- One of the two side members of a robot's forearm, from the elbow to the wrist motor. The robot has two arms.
- Datum: the elbow axis, with distances along the arm.
- Elbow: on one side of the arm a motor horn with a 7.95 mm spigot and four M2 screws on a 14 mm circle; on the other an 8 mm ball bearing with a 9.5 mm flange.
- Wrist motor: held by two M2 screws through its tail, 71.75 mm along and 8.25 mm to either side of the centre line. Spacers fill the gap to the plate.
- Front channel: face 22.5 mm ahead of the centre line, M2 threads 14 mm ahead, at 44 and 58 mm.
- Outer cover: two M2 screws on the centre line, at 22 and 60 mm.
- Elbow torque to 1.3 N m. The hand holds 0.1 kg.
- Four a year.

Left and right, horn side and bearing side can all be one flat part if the elbow end suits both. It has an 8 mm reamed seat, chamfered on both faces, inside a ring of eight clearance holes, of which the horn uses four.

The plate is laser-cut 2 mm 5052, thick enough to tap M2 for the cover. The elbow end is 20 mm wide. At its weakest section, across two holes of the ring, the full torque gives 1300 N mm / 110 mm³ = 12 MPa.

The front edge runs out to 22.5 mm to meet the channel. The far end stops 4 mm past the wrist motor's screws. A 15 × 29 mm window takes out weight and leaves 3.5 mm of metal to each of the cover's threads.

The part in CadQuery (millimetres):

```python
"""Forearm plate. From the elbow axis to the tail of the wrist servo; y runs along the arm, and the front is at -x."""

import math
import cadquery as cq

THICK = 2
M2 = 2
M2_CLEAR = 2.4
LUG = 8.25
TAIL_LUG = 28.25
HORN_PCD = 14
RING = [(HORN_PCD / 2 * math.cos(math.radians(a)), HORN_PCD / 2 * math.sin(math.radians(a))) for a in range(0, 360, 45)]
BEARING_D = 8
SEAT_D, LEAD_IN = BEARING_D, 0.3  # reamed H7 and countersunk: the bearing slides in by hand, up to its flange
YOKE_W = 20
LINK_SCREW = 8.5
FOREARM = 100
FORE_COVER, FORE_SCREWS, FORE_SIDE = (38, 64), (44, 58), (16, 66)  # from the elbow axis
FORE_FRONT, FORE_SIDE_SCREWS = 22.5, [(0, 22), (0, 60)]

WRIST_LUGS = [(x, FOREARM - TAIL_LUG) for x in (-LUG, LUG)]

end, tip = YOKE_W / 2, FOREARM - TAIL_LUG + 4

window = (
    cq.Workplane("XY")
    .center(-1, sum(FORE_SIDE) / 2)
    .rect(15, 29)
    .extrude(THICK)
    .edges("|Z")
    .fillet(4)
)

plate = (
    cq.Workplane("XY")
    .polyline([
        (-end, 0), (-end, 12), (-FORE_FRONT, FORE_COVER[0] - 4), (-FORE_FRONT, FORE_COVER[1] + 2),
        (-12, tip), (12, tip), (12, 30), (end, 12), (end, 0),
    ])
    .close()
    .extrude(THICK)
    .edges("|Z")
    .edges(cq.selectors.BoxSelector((-30, 5, -1), (30, tip - 5, THICK + 1)))
    .fillet(6)
    .edges("|Z and >Y")
    .fillet(3)
    .union(cq.Workplane("XY").circle(end).extrude(THICK))
    .cut(window)
)

plate = (
    plate.faces(">Z")
    .workplane(origin=(0, 0, 0))
    .pushPoints([(0, 0)])
    .hole(SEAT_D)
    .pushPoints(RING + WRIST_LUGS + [(LINK_SCREW - FORE_FRONT, y) for y in FORE_SCREWS])
    .hole(M2_CLEAR)
    .pushPoints(FORE_SIDE_SCREWS)
    .hole(M2)
)

# The edges of the reamed seat
plate = (
    plate.edges("%CIRCLE")
    .edges(cq.selectors.BoxSelector((-1, -1, -1), (1, 1, THICK + 1)))
    .chamfer(LEAD_IN)
)

result = plate
```
